- Turns a robot's ball-shooting turret, 90 degrees each way, and carries it.
- Datum: top of the turntable's inner ring, on the turret's axis.
- Inner ring: four M4 threads on 80 radius, at 45 degrees to the front.
- Outer ring: fixed, 2 below. A stop screw's head, 7 across, stands up to 2 above the datum, at the rear on 94 radius. It must end the swing.
- Pinion: 32 teeth, module 1.5, axis 132 away; up to 10.7 N m at this gear.
- Shooter's base plate: rests 18 above the datum.
- Flywheel: 72 across, 70 wide, axis 90 ahead and 54 above.
- Balls of 127 mm rise through the centre.
- One a year.

At 132 mm between axes the pinion needs a mate with 2 × 132 / 1.5 − 32 = 144 teeth, 219 mm over the tips. For one piece I print it flat in PA12, which is tough and runs without grease.

The teeth are 9 wide. At stall they carry 10.7 / 0.108 = 99 N, about 16 MPa at the root.

A hub 174 across and 18 high lifts the base plate, round a 142 bore for the ball. The flywheel's lowest point is level with the hub's top, so a relief 5 deep clears it. Three curved pockets lighten the hub between the screws. The fourth place belongs to the relief.

A groove in the underside, 8 wide and 3 deep, runs half a turn round the stop screw's head, and its ends are the stops. The web is 5.5 thick but only 2.5 over the groove. This is the place to watch after hard stops.

CAD program (FreeCAD, mm):

```python
"""Turret gear."""

import math

import FreeCAD as App
import Part
from FreeCAD import Vector

CHANNEL = 48
PRINT_CLEAR = 4.5  # M4 through plastic
REAR_POST_TOP = 212
DECK_Z, DECK_T = REAR_POST_TOP + CHANNEL, 3
TURRET_SWING = 90
RING_T = 8
RING_STEP = 2
RING_OUTER_HOLES, RING_INNER_HOLES = 94, 80  # radii
RING_Z = DECK_Z + DECK_T
GEAR_MODULE = 1.5
GEAR_TEETH = 144
BACKLASH = 0.3
GEAR_Z = RING_Z + RING_T + RING_STEP
GEAR_T = 9
GEAR_WEB = 5.5
GEAR_HUB_D = 174
GEAR_POCKET, GEAR_POCKET_SPAN = 10, 64  # in the hub, between its screws
THROAT_D = 142
BASE_Z = 291
FLY = (-90, 327)  # y, z of the flywheel's shaft
FLY_D = 72
HOOD_SLOT = 76


def polar(r, angle, centre=Vector(0, 0, 0)):
    return centre + Vector(r * math.cos(math.radians(angle)), r * math.sin(math.radians(angle)), 0)


def involute(module, teeth, r, backlash):
    """Half the angle that a 20 degree tooth takes up at the radius r."""
    pitch, roll = module * teeth / 2, lambda a: math.tan(a) - a
    base = pitch * math.cos(math.radians(20))
    return math.degrees((math.pi * module / 2 - backlash / 2) / (2 * pitch) + roll(math.radians(20)) - roll(math.acos(base / max(r, base))))


def gear_face(teeth):
    """A spur gear with a tooth on +x."""
    pitch = GEAR_MODULE * teeth / 2
    radii = (pitch - 1.25 * GEAR_MODULE, pitch, pitch + GEAR_MODULE)
    edges, first, last = [], None, None
    for k in range(teeth):
        rise, fall = ([polar(r, k * 360 / teeth + way * involute(GEAR_MODULE, teeth, r, BACKLASH)) for r in radii] for way in (-1, 1))
        if last:
            edges.append(Part.LineSegment(last, rise[0]).toShape())
        else:
            first = rise[0]
        edges += [Part.Arc(*rise).toShape(), Part.LineSegment(rise[2], fall[2]).toShape(), Part.Arc(*fall[::-1]).toShape()]
        last = fall[0]
    edges.append(Part.LineSegment(last, first).toShape())
    return Part.Face(Part.Wire(edges))


def arc_slot(r, start, span, width):
    """A round-ended slot along an arc about the origin."""
    end, half = start + span, width / 2
    middle = start + span / 2
    return Part.Face(Part.Wire([
        Part.Arc(polar(r + half, start), polar(r + half, middle), polar(r + half, end)).toShape(),
        Part.Arc(polar(r + half, end), polar(half, end + 90, polar(r, end)), polar(r - half, end)).toShape(),
        Part.Arc(polar(r - half, end), polar(r - half, middle), polar(r - half, start)).toShape(),
        Part.Arc(polar(r - half, start), polar(half, start - 90, polar(r, start)), polar(r + half, start)).toShape(),
    ]))


STOP_ANGLE = 90  # of the stop screw on the fixed ring
GEAR_SCREWS = [polar(RING_INNER_HOLES, 45 + 90 * k) for k in range(4)]


def make_turret_gear():
    height = BASE_Z - GEAR_Z
    gear = gear_face(GEAR_TEETH).extrude(Vector(0, 0, GEAR_T))
    # dished between rim and hub
    gear = gear.cut(Part.makeCylinder(GEAR_MODULE * (GEAR_TEETH / 2 - 4), GEAR_T, Vector(0, 0, GEAR_WEB)))
    gear = gear.fuse(Part.makeCylinder(GEAR_HUB_D / 2, height)).removeSplitter()
    gear = gear.cut(Part.makeCylinder(THROAT_D / 2, height))
    # relief under the flywheel
    gear = gear.cut(Part.makeBox(HOOD_SLOT, FLY_D, 10, Vector(-HOOD_SLOT / 2, FLY[0] - FLY_D / 2, height - 5)))
    for screw in GEAR_SCREWS:
        gear = gear.cut(Part.makeCylinder(PRINT_CLEAR / 2, height, screw))
    for angle in (0, 90, 180):
        pocket = arc_slot((GEAR_HUB_D + THROAT_D) / 4, angle - GEAR_POCKET_SPAN / 2, GEAR_POCKET_SPAN, GEAR_POCKET)
        gear = gear.cut(pocket.translated(Vector(0, 0, 3)).extrude(Vector(0, 0, height)))
    # the stop screw's head runs in this groove
    groove = arc_slot(RING_OUTER_HOLES, STOP_ANGLE - TURRET_SWING + 0.3, 2 * TURRET_SWING - 0.6, 8)
    gear = gear.cut(groove.extrude(Vector(0, 0, 3)))
    return gear.removeSplitter()


result = make_turret_gear()
Part.show(result)
```
